This part holds the forward sensors of a hospital robot and covers their holes in the base shell. Heights are from the floor, other sizes from the robot's vertical centre axis.

The shell's wall is 3.3 mm thick, vacuum formed, and can't take a sharp recess. At 72 mm height its outer face lies about 242 mm ahead of the axis, and about 5 mm further back at 112 mm to either side. It is evenly curved to about 155 mm out.

All openings are centred at 72 mm height:
- four sonar cans, 16 mm across and 12 long, 99 and 125 mm to either side, through 21.75 mm holes; the faces of their boards lie 226.5 mm ahead of the axis
- one 5 mm infrared eye in the middle, through a 10.5 mm hole, its flange 237.5 mm ahead
- two cliff sensors, 64 mm to either side, which look out through 20.5 mm holes and need a 16 × 7 mm view.

It is wiped with disinfectant daily. 500 a year.

Four sonar cans and an infrared eye need seats in line with each other, which a formed shell can't give. One black polycarbonate moulding can, and it hides the rough holes as well.

The face is a round-ended strip, 280 × 30 mm, that follows the shell's curve and is bonded to it. As the shell takes no recess, the strip lies on top and stands 2 mm proud.

Five sleeves reach back through the shell. The sonar sleeves have a 16.6 mm bore at the inner end and a 1.4 mm wall, and end where the sonar boards rest. The bores narrow toward the front by 1° a side, so the core pulls out backward. A 1 mm radius at each sleeve's root avoids a sharp corner and still passes the 21.75 mm hole. The eye's sleeve is made the same way with a 5.3 mm bore. Two slots of about 18 × 9 mm leave the cliff sensors their view.

The part in FreeCAD (millimetres):

```python
"""Sensor strip. A thin fascia, bonded to the hood, whose five sleeves reach through the shell."""

import math
import FreeCAD as App
import Part
from FreeCAD import Vector

SIDES = (-1, 1)
X = Vector(1, 0, 0)
Y = Vector(0, 1, 0)
BOSS_DRAFT = 0.7
BASE_FRONT = -230
BASE_REAR = 205
HOOD = [(-246, 0), (-243, 60), (-236, 112), (-218, 165), (-188, 218), (-148, 256), (-95, 273), (-20, 276), (80, 268), (200, 243)]
HOOD_CROWN, CROWN_SPAN = 17, 200
STRIP_Z, STRIP_L, STRIP_H, STRIP_WALL, BOND_LINE = 72, 280, 30, 2, 0.05
SONAR_X = 112
SONAR_PITCH = 26
SONAR_D = 16
SONAR_BACK = -226.5
EYE_D, EYE_BACK, SLEEVE_WALL, SLEEVE_ROOT_R = 5, -237.5, 1.4, 1
CLIFF_PORT_X = 64
CLIFF_PORT_L = 18
CLIFF_PORT_H = 9


def tan(degrees):
    return math.tan(math.radians(degrees))


def pegs(places, way, d, length, draft=BOSS_DRAFT):
    """Drafted bosses, wells or pins: d across at each place, growing along way."""
    return [Part.makeCone(d / 2, d / 2 + length * tan(draft), length, Vector(*place), way) for place in places]


def at_y(y, points):
    return [(x, y, z) for x, z in points]


def crowned(inset):
    """All that lies under the hood's surface: a side profile that falls away toward both sides."""
    spline = Part.BSplineCurve()
    spline.interpolate([Vector(0, y, z) for y, z in HOOD])
    curve = spline.toShape()
    steps = [curve.getParameterByLength(curve.Length * k / 16) for k in range(17)]
    sections = []
    for x, drop in ((-CROWN_SPAN, HOOD_CROWN), (0, 0), (CROWN_SPAN, HOOD_CROWN)):
        points = [curve.valueAt(t) + curve.tangentAt(t).cross(X) * (drop + inset) + X * x for t in steps]
        top = Part.BSplineCurve()
        top.interpolate(points)
        rest = Part.makePolygon([points[-1], Vector(x, BASE_REAR + 40, -20), Vector(x, points[0].y, -20), points[0]])
        sections.append(Part.Wire([top.toShape()] + rest.Edges))
    return Part.makeLoft(sections, True, False, False, 8)


SONAR_EYES = [(s * SONAR_X + k * SONAR_PITCH / 2, STRIP_Z) for s in SIDES for k in SIDES]
CLIFF_PORTS = [(s * CLIFF_PORT_X, STRIP_Z) for s in SIDES]
SLEEVES = [(at_y(SONAR_BACK, SONAR_EYES), SONAR_D + 0.6), ([(0, EYE_BACK, STRIP_Z)], EYE_D + 0.3)]  # the strip's sleeves: their inner ends, and their bore there


def slot(x, y, z, length, width):
    """A round-ended outline, length x width, that faces the front."""
    r = width / 2
    a = length / 2 - r
    p1, p2 = Vector(x - a, y, z + r), Vector(x + a, y, z + r)
    p3, p4 = Vector(x + a, y, z - r), Vector(x - a, y, z - r)
    return Part.Wire([
        Part.LineSegment(p1, p2).toShape(),
        Part.Arc(p2, Vector(x + a + r, y, z), p3).toShape(),
        Part.LineSegment(p3, p4).toShape(),
        Part.Arc(p4, Vector(x - a - r, y, z), p1).toShape(),
    ])


# It stands proud by its wall, as the formed shell takes no sharp recess
strip = Part.Face(slot(0, BASE_FRONT - 18, STRIP_Z, STRIP_L, STRIP_H)).extrude(Y * 30)
strip = strip.cut(crowned(-BOND_LINE))
for places, bore in SLEEVES:
    strip = strip.fuse(pegs(places, -Y, bore + 2 * SLEEVE_WALL, 20)).removeSplitter()
strip = strip.common(crowned(-STRIP_WALL)).removeSplitter()
back = max(strip.Faces, key=lambda face: len(face.Wires))
roots = [wire for wire in back.Wires if not wire.isSame(back.OuterWire)]
strip = strip.makeFillet(SLEEVE_ROOT_R, [edge for root in roots for edge in root.Edges])
for places, bore in SLEEVES:
    strip = strip.cut(pegs(places, -Y, bore, 20, draft=-1))
for x, z in CLIFF_PORTS:
    shrink = 2 * 20 * tan(1)
    port = Part.makeLoft([
        slot(x, BASE_FRONT, z, CLIFF_PORT_L, CLIFF_PORT_H),
        slot(x, BASE_FRONT - 20, z, CLIFF_PORT_L - shrink, CLIFF_PORT_H - shrink),
    ], True, True)
    strip = strip.cut(port)

result = strip
Part.show(result)
```
